Gloved fitters must feel when the union nut of a chemical fitting is tight, and this ring gives the signal, with at least 3 N at the nut's 19.5 mm grip radius, in acid fumes and up to 200 °C. Heights count from the body's flange, on which it lies: the body has a 30.2 mm seat up to 2.2 mm, two opposite keys 3.2 mm wide and 0.8 mm high, a 27.6 mm relief from 3.4 to 5.6 mm and then a 30 mm thread, over which the ring is pushed and behind which it must stay. The nut carries twelve lugs, 2 mm wide and reaching out to 16.1 mm radius, whose tips sink 2 mm per turn, pass silently at 7.16 mm, click at 7.0 mm and every 30° after, and stop at 6.07 mm, with the nut's rim 1.3 mm above them; 40,000 rings a year are needed.

A pawl has to catch lug tips at 7.0 mm and miss them at 7.16 mm, so two opposite pawls stand 1.6 mm high on a 5.5 mm ring and end at 7.1 mm. They stay 0.27 mm off the nut's rim at its stop. Their inner faces lie at 15.7 mm radius, so a lug swings them 0.4 mm outward over 60° wedge flanks.

Under each pawl a window of 16.4 x 2.6 mm leaves a bridge 1.1 mm high, which twists and snaps back. I estimate 4 N at the grip at room temperature, still to be tested. At 200 °C PFA keeps less than a quarter of its stiffness, which leaves under 1 N and misses the 3 N, so the line must cool to room temperature before a nut is tightened by its clicks.

PFA stands the fumes and the heat and is flexible enough for the bridges. The ring is injection moulded, parted at the face that carries the pawls, with a slide for each window.

Notches of 3.5 x 1 mm take the keys. Two ramped barbs ride over the thread and catch 0.5 mm behind it, with 0.1 mm of end play.

The part in build123d (millimetres):

```python
"""Click ring."""

from math import radians, tan
from build123d import *

DRAFT = 0.5
SLOPE = tan(radians(DRAFT))
THREAD_D = 30
THREAD_R = THREAD_D / 2
RING_R, RING_BORE_R, RING_H, COLLAR_R, COLLAR_H = 16.5, 15.15, 5.5, 16.9, 1.3
WINDOW_W, WINDOW_H, WINDOW_CORNER, BRIDGE = 16.4, 2.6, 0.7, 1.1
PAWL_W, PAWL_H = 2.2, 1.6
PAWL_SWING, PAWL_CREST, PAWL_FLANK = 0.4, 1.5, 60  # wedge on the pawl's inside; a click takes an estimated 4 N at the nut's grip radius, when cold
NOTCH_W, NOTCH_H = 3.5, 1
BARB_W, BARB_H, CATCH = 4, 2.4, 0.5
LUG_R = 16.1


def section(*points, plane=Plane.XZ):
    """A half section through (radius, height) points; a third number rounds that corner."""
    with BuildSketch(plane) as sketch:
        with BuildLine():
            Polyline(*(point[:2] for point in points), close=True)
        make_face()
        for r, h, *blend in points:
            if blend:
                fillet(sketch.vertices().sort_by_distance((r, h))[0], *blend)
    return sketch.sketch


def window():
    """The opening under a bridge of the ring, seen along X."""
    with BuildSketch(Plane.YZ) as sketch:
        with Locations((0, RING_H - BRIDGE - WINDOW_H / 2)):
            RectangleRounded(WINDOW_W, WINDOW_H, WINDOW_CORNER)
    return sketch.sketch


lean = RING_H * SLOPE
middle_r, barb_r = (RING_R + RING_BORE_R) / 2, THREAD_R - CATCH
flank = (PAWL_W - PAWL_CREST) / 2 * tan(radians(PAWL_FLANK))
pawl = [(0, PAWL_CREST / 2), (flank, PAWL_W / 2), (PAWL_W, PAWL_W / 2)]
with BuildPart() as ring:
    with BuildSketch():
        Circle(2 * RING_R)
    extrude(amount=RING_H)
    # A lug passes inside each pawl and swings it outward, by as much at the first click as at the last
    with BuildSketch(Plane.XY.offset(RING_H)):
        with PolarLocations(LUG_R - PAWL_SWING, 2):
            Polygon(*((x, -y) for x, y in pawl), *reversed(pawl), align=None)
    extrude(amount=PAWL_H)
    # Bore, wall and collar
    revolve(section((RING_BORE_R + lean, 0), (RING_R - lean, 0), (RING_R, RING_H - COLLAR_H),
                    (COLLAR_R, RING_H - COLLAR_H), (COLLAR_R, 2 * RING_H), (RING_BORE_R - lean, 2 * RING_H)),
            Axis.Z, mode=Mode.INTERSECT)
    # A window under each pawl leaves a bridge, which twists and snaps the pawl back
    extrude(window(), amount=2 * RING_R, both=True, mode=Mode.SUBTRACT)
    # Notches for the body's keys
    with BuildSketch():
        Rectangle(NOTCH_W, 4 * RING_R)
    extrude(amount=NOTCH_H, mode=Mode.SUBTRACT)
    # Two barbs ride over the thread and catch behind it
    barb = section((middle_r, RING_H), (barb_r, RING_H), (barb_r, RING_H - CATCH),
                   (middle_r, RING_H - BARB_H), plane=Plane.YZ)
    mirror(extrude(barb, amount=BARB_W / 2, both=True), about=Plane.XZ)

result = ring.part
```
